- Needed: 200 a year, each to one child's measurements.
- A guard over the back of the wrist in a cord-driven prosthetic hand. It keeps five moving cords off the limb and turns with the hand through 30°.
- All sizes are from the wrist centre, with X toward the fingers, the hinge along Y and Z out of the back of the hand.
- Limb with its cloth: within y ±20.8, top at z 18.
- Cords: 1 mm thick, their middle lines 28.3 mm or more from the centre.
- Forearm shell: its nose is hollowed to radius 28.3, and its ears start at |y| 24.5.
- Hand: hollowed to radius 28.1. A bay on each side, 15 mm wide and dipping 8°, runs out to a flat end 19.3 mm from the hinge axis and is free for this part up to |y| 24.5.
- Socket, fixed in the hand: its rim starts at x 9 and lies within y ±21.6, top at z 23.3. It narrows from there toward the fingers.
- Hinge sleeves: 6.06 mm, pressed in from inside; their 9 × 0.7 mm flanges start at |y| 21.8.
- The wrist's stop load is taken elsewhere. Sweat, rain and sand.

The guard has to pass under a fixed nose at every wrist angle, so its crown is a band of a sphere about the wrist centre. At 27.8 mm outside radius it keeps the same 0.5 mm gap throughout, and the cords can lie on it. The wall is 2.2 mm, which leaves the crown clear of the limb and of the socket's rim.

At the sides the sphere would run into the hinge, so it blends over a 6 mm radius into flat cheeks between 21.8 and 24.2 mm. These stay 1 mm off the cloth and at least 0.2 mm off the socket's rim, which turns with them. A 14.7 mm key runs on from each cheek into the hand's bay and makes the guard turn with the hand.

The bores are reamed to 6 mm to grip the 6.06 mm sleeves, and a 0.7 mm recess sinks each flange flush. Sintered PA12 suits a curved shell that differs for every child. It is tumbled smooth, and the band's edges are rounded to 1 mm, because skin and cords are close.

The model, in FreeCAD:

```python
"""Arch. A band of a sphere about the wrist centre: it keeps the cords off the limb, and slides under the forearm's nose."""

import math
import FreeCAD as App
import Part
from FreeCAD import Vector

SIDES = (1, -1)
PLAY = 0.3  # between printed faces that slide
LEAD_IN = 0.3
ARCH_EAR = (21.8, 24.2)
HAND_EAR = (27.9, 32)
SPUR_END = 19
BAY_W = 15
BAY_DIP = 8
BAY_CORNER_R = 1.5
SLEEVE_HOLE = 6
SLEEVE_FLANGE_D = 9
SLEEVE_FLANGE_T = 0.7
ARCH_R = 27.8
ARCH_WALL = 2.2
ARCH_BLEND = 6
ARCH_CORNER_R = 5
ARCH_ROUND = 1
ARCH_BAND = [(-7, -4.5), (-7, 3), (0, 17), (0, 34), (14.5, 34), (10, 10), (12, 4), (12, -6), (8, -10.5), (2, -10.5)]  # x, z; its crown stays off the arm, its cheeks cover the forearm's ears


def outline(points, radii, y):
    """A polygon face in x and z at y, each corner rounded by its radius."""
    corners = [Vector(x, y, z) for x, z in points]
    bends = []
    for i, (p, r) in enumerate(zip(corners, radii)):
        if not r:
            bends.append((p, p, p))
            continue
        a = (corners[i - 1] - p).normalize()
        b = (corners[(i + 1) % len(corners)] - p).normalize()
        half = a.getAngle(b) / 2
        reach = r / math.tan(half)
        middle = p + (a + b).normalize() * (r / math.sin(half) - r)
        bends.append((p + a * reach, middle, p + b * reach))
    edges = []
    for i, (start, middle, end) in enumerate(bends):
        if radii[i]:
            edges.append(Part.Arc(start, middle, end).toShape())
        edges.append(Part.LineSegment(end, bends[(i + 1) % len(bends)][0]).toShape())
    return Part.Face(Part.Wire(edges))


def flexed(x, z, angle):
    """A point of a side view, turned about the hinge by so many degrees, its front downward."""
    c, s = math.cos(math.radians(angle)), math.sin(math.radians(angle))
    return x * c + z * s, z * c - x * s


def cross_hole(part, d, x=0, mouths=()):
    """Cuts a bore along Y through the part, with a lead-in at each mouth (y, the way it faces)."""
    length = 3 * HAND_EAR[1]
    part = part.cut(Part.makeCylinder(d / 2, length, Vector(x, -length / 2, 0), Vector(0, 1, 0)))
    for y, way in mouths:
        part = part.cut(Part.makeCone(d / 2 - LEAD_IN, d / 2 + 3 * LEAD_IN, 4 * LEAD_IN,
                                      Vector(x, y - way * 2 * LEAD_IN, 0), Vector(0, way, 0)))
    return part


def bay_outline(more, end, y):
    """The side view of a bay at y, or so much wider to each side, from the wrist axis to end."""
    half = BAY_W / 2 + more
    points = [flexed(x, z, BAY_DIP) for x, z in [(0, -half), (end, -half), (end, half), (0, half)]]
    return outline(points, [0, BAY_CORNER_R + more, BAY_CORNER_R + more, 0], y)


def dome(r, cheek):
    """A ball about the wrist centre, cut flat at each cheek, with a blend between."""
    cy = cheek - ARCH_BLEND
    cz = -math.sqrt((r - ARCH_BLEND) ** 2 - cy ** 2)
    turn = math.atan2(cz, cy)
    my, mz = cy + ARCH_BLEND * math.cos(turn / 2), cz + ARCH_BLEND * math.sin(turn / 2)
    ty, tz = r * math.cos(turn), r * math.sin(turn)
    profile = Part.Wire([
        Part.LineSegment(Vector(0, -cheek, 0), Vector(0, cheek, 0)).toShape(),
        Part.LineSegment(Vector(0, cheek, 0), Vector(0, cheek, cz)).toShape(),
        Part.Arc(Vector(0, cheek, cz), Vector(0, my, mz), Vector(0, ty, tz)).toShape(),
        Part.Arc(Vector(0, ty, tz), Vector(0, 0, -r), Vector(0, -ty, tz)).toShape(),
        Part.Arc(Vector(0, -ty, tz), Vector(0, -my, mz), Vector(0, -cheek, cz)).toShape(),
        Part.LineSegment(Vector(0, -cheek, cz), Vector(0, -cheek, 0)).toShape(),
    ])
    return Part.Face(profile).revolve(Vector(0, 0, 0), Vector(0, 1, 0), 360)


def is_rim(edge):
    """Whether an edge is a sharp rim of the band, not a seam between tangent faces."""
    curve = edge.Curve
    if isinstance(curve, Part.Line):
        return abs(curve.Direction.y) < 0.999
    if isinstance(curve, Part.Circle):
        about_y = abs(curve.Axis.y) > 0.999 and math.hypot(curve.Center.x, curve.Center.z) < 0.01
        return not about_y
    return True


arch = dome(ARCH_R, ARCH_EAR[1]).cut(dome(ARCH_R - ARCH_WALL, ARCH_EAR[0]))
side = outline(ARCH_BAND, [ARCH_CORNER_R] * len(ARCH_BAND), -ARCH_R)
arch = arch.common(side.extrude(Vector(0, 2 * ARCH_R, 0)))
arch = arch.makeFillet(ARCH_ROUND, [e for e in arch.Edges if is_rim(e)])
for s in SIDES:  # a key runs on from each cheek into the hand's bay, and covers the tip of the forearm's ear that rocks there
    key = bay_outline(-PLAY / 2, SPUR_END, s * ARCH_EAR[1])
    arch = arch.fuse(key.extrude(Vector(0, -s * (ARCH_EAR[1] - ARCH_EAR[0]), 0))).removeSplitter()
flange_y = ARCH_EAR[0] + SLEEVE_FLANGE_T
arch = arch.cut(Part.makeCylinder((SLEEVE_FLANGE_D + 0.4) / 2, 2 * flange_y, Vector(0, -flange_y, 0), Vector(0, 1, 0)))
arch = cross_hole(arch, SLEEVE_HOLE, 0, [(s * flange_y, -s) for s in SIDES])

result = arch
Part.show(result)
```
